A steel box on a glass lifter holds the vacuum valves and tanks. It needs a cover that keeps rain out and comes off for service.

Measured from the box's centre, X along its long side:
- The box is 250 × 165 mm outside. M4 nuts sit in tabs at X ±98, Y ±71 mm.
- A foam gasket, glued to the cover, lies on the rim. Its window is 234 × 125 mm.
- When the pads are released, the valves draw air from inside the box. One rain-capped breather goes in the cover. It snaps into a 12 mm hole in 1.5 mm sheet, and has a 16 mm flange.
- A terminal block stands against the -Y wall, up to X ±26 mm, with wires in front of it and below. Keep the breather clear of it.

The cover carries no load except the foam's pressure. Annual need: 200.

Nothing here calls for a fold. The foam seals on the rim, so a flat sheet the size of the box, 250 × 165 mm, is enough. The breather snaps into 1.5 mm sheet, and DC01 of that thickness matches.

Four 4.5 mm holes sit over the nuts in the tabs. They give the M4 screws a little play, since a folded and welded box never lands exactly on size.

The breather's hole is at X -42, Y -54.5 mm. That is clear of the terminal block, which ends at 26 mm, and the hole's edge stays 2 mm inside the gasket's window, so no foam blocks the air.

The corners have a 1.5 mm radius to take off the sharp points. Laser cutting makes the whole piece in one step, and powder coating protects it outdoors.

CAD program (CadQuery, mm):

```python
"""Valve lid."""

import cadquery as cq

SHEET = 1.5  # thickness
CLEAR = {3: 3.4, 4: 4.5, 5: 5.5, 6: 6.6, 8: 9}  # clearance holes, ISO 273
REAR_BOX = (250, 165, 120)
END_TABS = (-98, 98)
LID_R = 1.5
TAB_HOLE = 11.5
GROMMET_HOLE = 12
VENT_AT = (-42, 88)


def lid_screws(size, tabs):
    return [(x, side * (size[1] / 2 - TAB_HOLE)) for side in (-1, 1) for x in tabs]


LID_VENT_AT = (VENT_AT[0], 28 - REAR_BOX[1] / 2)

result = (
    cq.Workplane("XY")
    .box(REAR_BOX[0], REAR_BOX[1], SHEET, centered=(True, True, False))
    .edges("|Z")
    .fillet(LID_R)
    .cut(
        cq.Workplane("XY")
        .pushPoints(lid_screws(REAR_BOX, END_TABS))
        .circle(CLEAR[4] / 2)
        .extrude(SHEET)
    )
    .cut(
        cq.Workplane("XY")
        .pushPoints([LID_VENT_AT])
        .circle(GROMMET_HOLE / 2)
        .extrude(SHEET)
    )
)
```
